The drive compartment of our driverless stacker needs a removable front cover, white and light enough for one person. 150 a year.

Heights are from the floor, widths from the centreline. Depths are forward of a mounting plane that leans back 1.7 degrees.
- Side panels end 3 behind this plane, 713 apart over the outsides at the bottom and 728 at the top.
- A chassis plate at 354 to 373 high stands 20 forward, over the middle 380.
- Two M6 posts, at 310 each side and 1,110 high, end 12 forward.
- Two hooks, 40 wide, at 305 each side, get bonded inside from 373 high upward.
- Bumper below, its inner face 79 forward at the centre: top edge at 196 over the middle 426, rising to 258 at 337 each side.
- Deck rim above, its outer face 25 forward at the centre and 10 at the sides: lower edge at 1,172 over the middle 552, rising to 1,212 at 336 each side.
- Service hatch: 386 x 104, corners 10, centred at 443.

A panel over 700 wide and 1,000 high, at 150 a year, suits vacuum forming: one tool, white ABS, and a wall of about 4 from 4.75 sheet.

A flat pan 16 deep would hit the chassis plate, which stands 20 forward. So the middle bulges as a shallow crown of 2,180 radius, about 43 deep at the centre. It clears that plate and stiffens the large face. Flat bands remain along both sides. Their inner face is 12 forward, so the posts meet it squarely and the hooks have a flat face to bond to.

The side walls have about 3 degrees of draft to leave the tool. A router then trims the outline. Near the foot the middle flares forward to end behind the bumper, 6 to 9 below its top. The upper edge laps the deck rim in the middle and stops 3 short of it at the sides.

The hatch opening is 2 larger all round. The two 9 mm screw holes leave room for spacer sleeves, so the screws don't crush the plastic.

The part in FreeCAD (millimetres):

```python
"""Front cover."""

import math
import FreeCAD as App
import Part
from FreeCAD import Vector

CLEAR = {3: 3.4, 4: 4.5, 5: 5.5, 6: 6.6, 8: 9, 10: 11, 12: 13.5, 16: 17.5}
SIDES = (-1, 1)
NOTCH_X = 337
SEAM_X = 213
WALL = 4
COVER_X = 361
PAN_DEPTH = 16
CREASE_X = 218
CREASE_DEPTH = 32
CROWN_APEX = 52
CROWN_R = 2180
COVER_TRIM = [(SEAM_X, 188), (NOTCH_X - 3, 248), (NOTCH_X - 3, 262, 8), (380, 262), (380, 1209), (335, 1209), (222, 1180, 20)]
HATCH_W, HATCH_H, HATCH_Z, HATCH_GAP = 386, 104, 443, 2
COVER_SCREW = (310, 1110)

XY = App.Placement()
XZ = App.Placement(Vector(0, 0, 0), App.Rotation(Vector(1, 0, 0), 90))


def inset(points, by):
    """Corners (x, y, radius) of a polygon, moved to the left of its sides."""
    moved = []
    for a, b, c in zip([points[-1], *points], points, [*points[1:], points[0]]):
        u, v = (Vector(*b[:2]) - Vector(*a[:2])).normalize(), (Vector(*c[:2]) - Vector(*b[:2])).normalize()
        p = Vector(*b[:2]) + Vector(-u.y - v.y, u.x + v.x, 0) * (by / (1 + u.dot(v)))
        moved.append((p.x, p.y, *(r - math.copysign(1, u.cross(v).z) * by for r in b[2:])))
    return moved


def outline(points, smaller=0):
    """A face from its corners (x, y) or (x, y, radius)."""
    if sum(a[0] * b[1] - a[1] * b[0] for a, b in zip(points, [*points[1:], points[0]])) < 0:
        points = points[::-1]
    points, corners = inset(points, smaller), []
    for a, b, c in zip([points[-1], *points], points, [*points[1:], points[0]]):
        p = Vector(*b[:2])
        u, v = (Vector(*a[:2]) - p).normalize(), (Vector(*c[:2]) - p).normalize()
        if len(b) < 3 or b[2] <= 0:
            corners.append([p])
            continue
        half = math.acos(u.dot(v)) / 2
        run = b[2] / math.tan(half)
        corners.append([p + u * run, p + (u + v).normalize() * (b[2] / math.sin(half) - b[2]), p + v * run])
    edges = []
    for corner, after in zip(corners, [*corners[1:], corners[0]]):
        if len(corner) == 3:
            edges.append(Part.Arc(*corner).toShape())
        edges.append(Part.LineSegment(corner[-1], after[0]).toShape())
    return Part.Face(Part.Wire(edges))


def whole(half):
    """A row of corners, after its mirror image."""
    return [(-p[0], *p[1:]) for p in half[::-1] if p[0]] + list(half)


def span(x0, x1, y0, y1, r=0):
    return outline([(x0, y0, r), (x1, y0, r), (x1, y1, r), (x0, y1, r)])


def pair(point):
    return [(s * point[0], *point[1:]) for s in SIDES]


def holes(d, points):
    """Cutters for holes right through."""
    return [Part.makeCylinder(d / 2, 400, Vector(x, y, -200)) for x, y in points]


def pad(face, z0, z1, plane=XY):
    solid = face.translated(Vector(0, 0, z0)).extrude(Vector(0, 0, z1 - z0))
    return solid.transformed(plane.toMatrix())


def tilted(y, angle):
    """The XZ plane at y, leant back about the crease."""
    crease = App.Placement(Vector(0, y, CREASE_DEPTH), App.Rotation(Vector(1, 0, 0), 90 - angle))
    return crease * App.Placement(Vector(0, -CREASE_DEPTH, 0), App.Rotation())


def cover_form(wall=0):
    """The front cover as a solid, with y up and z out of its face; with a wall, the room behind it."""
    pan = outline(whole([(COVER_X + 2, -24), (COVER_X, PAN_DEPTH, 12)]), wall)
    panel = outline(whole([(0, CROWN_APEX, CROWN_R), (CREASE_X, CREASE_DEPTH, 40), (258, PAN_DEPTH, 30), (283, PAN_DEPTH), (283, -24)]), wall)
    bevel = outline(whole([(0, CROWN_APEX, 2300), (340, 21), (340, -400)]), wall)
    kick = outline(whole([(0, 49, 2300), (SEAM_X - 8, CREASE_DEPTH, 30), (345, 4), (345, -90)]), wall)
    form = pad(panel, -1240, -160, XZ)
    form = form.common(pad(bevel, -200, 1100, tilted(1150, 15)))
    form = form.fuse(pad(kick, -60, 160, tilted(262, 24))).removeSplitter()
    form = form.fuse(pad(pan, -1240, -160, XZ)).removeSplitter()
    return form.common(pad(span(-400, 400, 170 - wall, 1230 + wall), -15 - wall, 100))


def hatch_outline(more=0):
    return span(-HATCH_W / 2 - more, HATCH_W / 2 + more, HATCH_Z - HATCH_H / 2 - more, HATCH_Z + HATCH_H / 2 + more, 10 + max(more, 0))


part = cover_form().cut(cover_form(WALL))
part = part.common(pad(outline(whole(COVER_TRIM)), 0, 100))
part = part.cut(pad(hatch_outline(HATCH_GAP), -1000, 1000))
part = part.cut(holes(CLEAR[8], pair(COVER_SCREW)))

result = part.removeSplitter()
Part.show(result)
```
